300 a year of this top panel close a mower's body and carry its lid.

Coordinates: x from the centre line, y rearward, z from the ground.

- Side walls stand outside x ±298.5, with tops at z 515. They screw on at z 496: M6 at y −198 and 392, M5 at −54 and 247.
- The lid's feet rest at z 480 out to x ±195, with M6 at x ±182, y −185, 60 and 305.
- At z 480 it also needs a 270 × 240 mm hatch centred on y 240, with eight M5 screws round a 295 × 265 rectangle (corners and mid-sides), and a 270 × 220 air opening centred on y −40.
- In front it meets a hood sloping at 34 degrees, at y −313, z 480, swept back 15 degrees beyond x ±120. Behind it meets a 47 degree slope at y 431, z 480.
- Nuts can't be held from inside.
- Rain. A separate upstand, 15 mm high and welded on round the air opening, keeps running water out of it. No load beyond lid and hatch cover.

Two large openings would leave a flat sheet floppy, so the folds must stiffen it. I use 1.5 mm DC01, laser-cut, with six bends that all run lengthwise.

The middle is a trough at z 480, flat to x ±210 for the lid's feet. On each side it slopes up to a rail at 515, level with the wall tops, and turns down in a 32 mm flange that takes the wall screws 19 mm below the top. Each rail is a deep fold beside the openings, where the flat strip is only 75 mm wide.

Since nobody can reach inside, all screws go into press nuts, in 8.7 mm holes for M6 and 6.4 mm for M5, fitted while the sheet is loose. Opening corners are rounded to 20 mm. The end edges are cut to the two slopes and the sweep, so that hood and tail meet them closely.

The part in CadQuery (millimetres):

```python
"""Roof."""

from math import cos, degrees, radians, sin, tan
import cadquery as cq

SIDES = {"right": -1, "left": 1}
SKIN = 1.5
SEAM = 0.2  # gap to hood and to tail; half of it comes off this sheet
CLINCH_HOLE = {5: 6.4, 6: 8.7}
HALF = 300
WALL_X = HALF - SKIN
NOSE_Y, BROW_Z, CREASE_X = -464, 378, 120
SWEEP, HOOD_SLOPE, TAIL_SLOPE = 15, 34, 47
RAIL_Z, RAIL_X, RAIL_END = 515, 267, 398
TROUGH_Z, TROUGH_X = 480, 210
REAR_Y = 540
FLANGE = 32
VENT = (270, 220)
VENT_Y = -40
HATCH, HATCH_Y, HATCH_RIM = (270, 240), 240, 25  # over the electrics
RAIL_BOLTS = [(-198, 496), (392, 496)]
RAIL_SCREWS = [(-54, 496), (247, 496)]
LID_SCREW_X, LID_SCREW_YS = 182, (-185, 60, 305)
Z = cq.Vector(0, 0, 1)


def folded(panels, t, inward, welded_to=(), radius=None):
    """Sheet metal from panels of corner points on one of its faces. The metal lies toward inward of the first panel;
    each later one is bent from the first that shares an edge with it, and other shared edges are welded corners."""
    radius, count = radius or t, len(panels)
    panels = [*panels, *welded_to]
    rims = [list(zip(p, p[1:] + p[:1])) for p in panels]
    winding = [sum((a.cross(b) for a, b in rim), cq.Vector()).normalized() for rim in rims]

    def into(i, k):
        a, b = rims[i][k]
        return winding[i].cross(b - a).normalized()

    def shared(i, j):
        return [
            (k, m)
            for k, e in enumerate(rims[i])
            for m, f in enumerate(rims[j])
            if all(min((p - q).Length for q in f) < 1e-3 for p in e)
        ]

    metal, back, bends = {0: winding[0] * (1 if winding[0].dot(inward) > 0 else -1)}, {}, []
    for j in range(1, count):
        i = next(i for i in range(j) if shared(i, j))
        k, m = shared(i, j)[0]
        u, v = into(i, k), into(j, m)
        angle, axis = (-u).getAngle(v), (-u).cross(v).normalized()
        metal[j] = metal[i] * cos(angle) + axis.cross(metal[i]) * sin(angle)
        reach = radius + t if v.dot(metal[i]) > 0 else -radius
        back[i, k] = back[j, m] = abs(reach) * tan(angle / 2)
        bends.append((i, k, j, m, axis, angle, reach))
    for i in range(count):
        for j in set(range(len(panels))) - {i}:
            for k, m in shared(i, j):
                u, v = into(i, k), into(j, m)
                lap = t * tan((-u).getAngle(v) / 2) if v.dot(metal[i]) > 0 else 0
                back.setdefault((i, k), lap + (SEAM if j < count else SEAM / 2))

    trimmed = []
    for i in range(count):
        corners = []
        for k, point in enumerate(panels[i]):
            h = (k - 1) % len(panels[i])
            u, v, a, b = into(i, h), into(i, k), back.get((i, h), 0), back.get((i, k), 0)
            c = u.dot(v)
            corners.append(point + (u * (a - b * c) + v * (b - a * c)) * (1 / (1 - c * c)))
        trimmed.append(corners)

    solids = [
        cq.Solid.extrudeLinear(cq.Wire.makePolygon(p, close=True), [], metal[i] * t)
        for i, p in enumerate(trimmed)
    ]
    for i, k, j, m, axis, angle, reach in bends:
        spans = [sorted(p.dot(axis) for p in (trimmed[n] * 2)[e : e + 2]) for n, e in ((i, k), (j, m))]
        start, end = max(spans[0][0], spans[1][0]), min(spans[0][1], spans[1][1])
        corner = trimmed[i][k]
        a, b = (corner + axis * (s - corner.dot(axis)) for s in (start, end))
        section = cq.Wire.makePolygon([a, b, b + metal[i] * t, a + metal[i] * t], close=True)
        pivot = a + metal[i] * reach
        solids.append(cq.Solid.revolve(section, [], degrees(angle), pivot, pivot + axis))
    return cq.Workplane(obj=solids[0].fuse(*solids[1:]).clean())


def flange(a, b, way, width, mitres=(0, 0)):
    """The panel of an edge flange on a to b."""
    way = way.normalized() * width
    along = (b - a).normalized()
    return [a, b, b + way - along * mitres[1], a + way + along * mitres[0]]


def holes(d, floor, rails, depth=8):
    """Cutters for holes through the trough at (x, y) points and through both side flanges at (y, z) points."""
    cutters = (
        cq.Workplane("XY", origin=(0, 0, TROUGH_Z))
        .pushPoints(floor)
        .circle(d / 2)
        .extrude(depth, both=True)
    )
    for s in SIDES.values():
        cutters = cutters.union(
            cq.Workplane("YZ", origin=(s * WALL_X, 0, 0))
            .pushPoints(rails)
            .circle(d / 2)
            .extrude(depth, both=True)
        )
    return cutters


def front(x, z):
    """The point of nose or hood at x and z."""
    y = NOSE_Y + max(abs(x) - CREASE_X, 0) * tan(radians(SWEEP)) + max(z - BROW_Z, 0) / tan(radians(HOOD_SLOPE))
    return cq.Vector(x, y, z)


def tail(x, z):
    return cq.Vector(x, RAIL_END + (RAIL_Z - z) / tan(radians(TAIL_SLOPE)), z)


KNUCKLE_Z = RAIL_Z - (REAR_Y + SKIN - RAIL_END) * tan(radians(TAIL_SLOPE))
RAIL = [(TROUGH_X, TROUGH_Z), (RAIL_X, RAIL_Z), (WALL_X, RAIL_Z)]
HOOD = [[front(x, z) for x, z in ((-CREASE_X, BROW_Z), (CREASE_X, BROW_Z), (CREASE_X, TROUGH_Z), (-CREASE_X, TROUGH_Z))]]
ROOF = [[*(front(x, TROUGH_Z) for x in (-TROUGH_X, -CREASE_X, CREASE_X, TROUGH_X)), tail(TROUGH_X, TROUGH_Z), tail(-TROUGH_X, TROUGH_Z)]]
TAIL = [[tail(-WALL_X, KNUCKLE_Z), tail(WALL_X, KNUCKLE_Z), *(tail(x, z) for x, z in RAIL[::-1]), *(tail(-x, z) for x, z in RAIL)]]
for s in SIDES.values():
    brow, peak, heel = front(s * WALL_X, BROW_Z), front(s * WALL_X, RAIL_Z), tail(s * WALL_X, RAIL_Z)
    HOOD += [[front(s * CREASE_X, BROW_Z), brow, *(front(s * x, z) for x, z in RAIL[::-1]), front(s * CREASE_X, TROUGH_Z)]]
    ROOF += [[front(s * x, z), front(s * u, v), tail(s * u, v), tail(s * x, z)] for (x, z), (u, v) in zip(RAIL, RAIL[1:])]
    ROOF += [flange(peak, heel, -Z, FLANGE, (0, -8))]
HATCH_SCREWS = [
    (u * (HATCH[0] + HATCH_RIM) / 2, HATCH_Y + v * (HATCH[1] + HATCH_RIM) / 2)
    for u in (-1, 0, 1)
    for v in (-1, 0, 1)
    if u or v
]
LID_SCREWS = [(s * LID_SCREW_X, y) for s in SIDES.values() for y in LID_SCREW_YS]

roof = folded(ROOF, SKIN, -Z, HOOD + TAIL)
for size, y in ((VENT, VENT_Y), (HATCH, HATCH_Y)):
    roof = roof.cut(
        cq.Workplane("XY", origin=(0, y, TROUGH_Z))
        .rect(*size)
        .extrude(-SKIN)
        .edges("|Z")
        .fillet(20)
    )
roof = roof.cut(holes(CLINCH_HOLE[6], LID_SCREWS, RAIL_BOLTS))
roof = roof.cut(holes(CLINCH_HOLE[5], HATCH_SCREWS, RAIL_SCREWS))

result = roof
```
